Three motor leads run along the top of a quadcopter's arm, under the propeller. They need a cover that a pilot can fit after soldering.

- The leads lie side by side, 6.6 mm wide and 2.2 mm high in all.
- The arm is 5.5 mm thick. Measured from the motor axis, it is 12.1 mm wide at 19 mm, 10.1 mm at 26 mm and 12.4 mm at 64 mm.
- The motor is 28 mm across. Clamping plates begin 76 mm from its axis. The leads must get out at both ends.
- It goes on from above, without tools or changes to the arm, and nothing may stick out below the arm.
- Expect knocks, grit and damp grass.
- 20,000 a year.

Without screws or changes to the arm, the cover has to hold by its own spring. TPU gives that and survives knocks, and 20,000 a year justifies a mould.

Two skirts follow the arm's flanks and end flush with its underside, 5.5 mm down. When free, their inner faces stand 0.15 mm inside the flank at the top and 0.35 mm near the edge, so they pinch over their whole depth. The last 0.8 mm flares out as a lead-in. This toe-in is an undercut, but the soft skirts strip off the core.

The tunnel is 7.5 mm wide and 3.2 mm high inside, with 1 mm walls, so the leads lie flat with room to spare. The outer end is hollowed to about 19 mm radius, 5 mm clear of the motor. The inner end stops at 64 mm, where the leads can spread.

Friction is the only hold, so I'd advise tape for hard flying.

The part in build123d (millimetres):

```python
"""Wire cover."""

import math
from collections import namedtuple
from build123d import *

Hub = namedtuple("Hub", "x y r")
DRAFT, SHUT_OFF = 1, 3  # degrees, on the cover's walls and where the halves of its mould meet
ARM_T = 5.5
LEAD_IN = 0.3
ROOT_W, ROOT_NECK, ROOT_HEEL, ROOT_TIP = 10.4, -95.2, -103.7, -107.2  # a tongue with two flats from neck to heel, and a point to stop on
PAD_EDGE = [Hub(11.6, 0, 6.8), (7.4, 11, 5), (0, 9.4, 16), (-7.8, 12.5, 4.5)]
ARM_EDGE = [
    *PAD_EDGE, (-13.5, 8, 14), (-22, 4.9, 25), (-66, 6.2, 110), (-84, 8.6, 3),
    (ROOT_NECK, ROOT_W / 2, 3), (ROOT_HEEL, ROOT_W / 2, 2), (ROOT_TIP, 0, 3),
]
COVER_START, COVER_CLEAR_R = -64.7, 18.9
COVER_W, COVER_H, COVER_WALL, COVER_SHOULDER_R = 9.5, 4.2, 1, 0.9
COVER_DEPTH = ARM_T  # the skirts end flush with the arm's underside
COVER_GRIP_ROOT, COVER_GRIP_EDGE = 0.15, 0.35  # a free skirt stands so far inside the arm's flank, and toes in so that it pinches over its whole depth
COVER_MOUTH, COVER_MOUTH_DEPTH = 0.1, 0.8  # the skirts' lead-in, 30 degrees


def flipped(node):
    """A corner or hub on the other side of the x axis."""
    x, y, r = node
    return Hub(x, -y, r) if isinstance(node, Hub) else (x, -y, r)


def whole(half):
    """The closed, symmetric outline of a left half that runs from front to rear."""
    return half + [flipped(node) for node in reversed(half) if node[1]]


def outline(nodes):
    """The face inside counter-clockwise nodes: straight runs, tangent to each hub and rounded at each corner."""
    centres = [Vector(x, y) for x, y, _ in nodes]
    wraps = [node.r if isinstance(node, Hub) else 0 for node in nodes]
    ways = []
    for i in range(len(nodes)):
        span = centres[i] - centres[i - 1]
        ways.append(span.normalized().rotate(Axis.Z, -math.degrees(math.asin((wraps[i] - wraps[i - 1]) / span.length))))
    bends = []
    for node, centre, wrap, come, go in zip(nodes, centres, wraps, ways, ways[1:] + ways[:1]):
        if wrap:
            ends = [centre + Vector(way.Y, -way.X) * wrap for way in (come, go)]
        else:
            trim = node[2] * math.tan(math.radians(come.get_angle(go)) / 2)
            ends = [centre - come * trim, centre + go * trim]
        bends.append((*ends, come))
    edges = []
    for (_, last, _), (start, end, come) in zip(bends[-1:] + bends, bends):
        assert (start - last).dot(come) > 0, f"the radii near {start} overlap"
        edges.append(Edge.make_line(last, start))
        if (end - start).length > 1e-6:
            edges.append(Edge.make_tangent_arc(start, come, end))
    return Face(Wire(edges))


def cover_span():
    """The room between a wire cover's ends: square at the root, hollow round the motor."""
    with BuildPart(mode=Mode.PRIVATE) as span:
        with BuildSketch(Plane.XY.offset(-COVER_DEPTH)):
            Rectangle(-COVER_START, 2 * COVER_W, align=(Align.MAX, Align.CENTER))
            Circle(COVER_CLEAR_R, mode=Mode.SUBTRACT)
        extrude(amount=COVER_DEPTH + COVER_H + COVER_WALL, taper=SHUT_OFF)
    return span.part


beam = outline(whole(ARM_EDGE))
jaws = [(0, -COVER_GRIP_ROOT), (COVER_DEPTH - COVER_MOUTH_DEPTH, -COVER_GRIP_EDGE), (COVER_DEPTH, COVER_MOUTH)]
skin, *throat = (offset(beam, by).face().moved(Pos(Z=-depth)) for depth, by in [(COVER_DEPTH, COVER_WALL), *jaws])
with BuildPart() as cover:
    # Skirts and rounded shoulders follow the arm.
    extrude(skin, COVER_DEPTH + COVER_WALL, taper=DRAFT)
    fillet(cover.edges().group_by(Axis.Z)[-1], COVER_SHOULDER_R)
    # Tunnel for the three motor leads.
    with BuildSketch(Plane.YZ) as roof:
        Trapezoid(COVER_W, COVER_H, 90 - DRAFT, align=(Align.CENTER, Align.MIN))
        chamfer(roof.vertices().group_by(Axis.Y)[-1], LEAD_IN)
    extrude(amount=COVER_START)
    with BuildSketch(Plane.YZ) as tunnel:
        Trapezoid(COVER_W - 2 * COVER_WALL, COVER_H - COVER_WALL, 90 - DRAFT, align=(Align.CENTER, Align.MIN))
        fillet(tunnel.vertices().group_by(Axis.Y)[-1], LEAD_IN)
    extrude(amount=COVER_START, mode=Mode.SUBTRACT)
    # The skirts' inner faces are the jaws that hold the cover on.
    loft(throat, ruled=True, mode=Mode.SUBTRACT)
    add(cover_span(), mode=Mode.INTERSECT)

result = cover.part
```
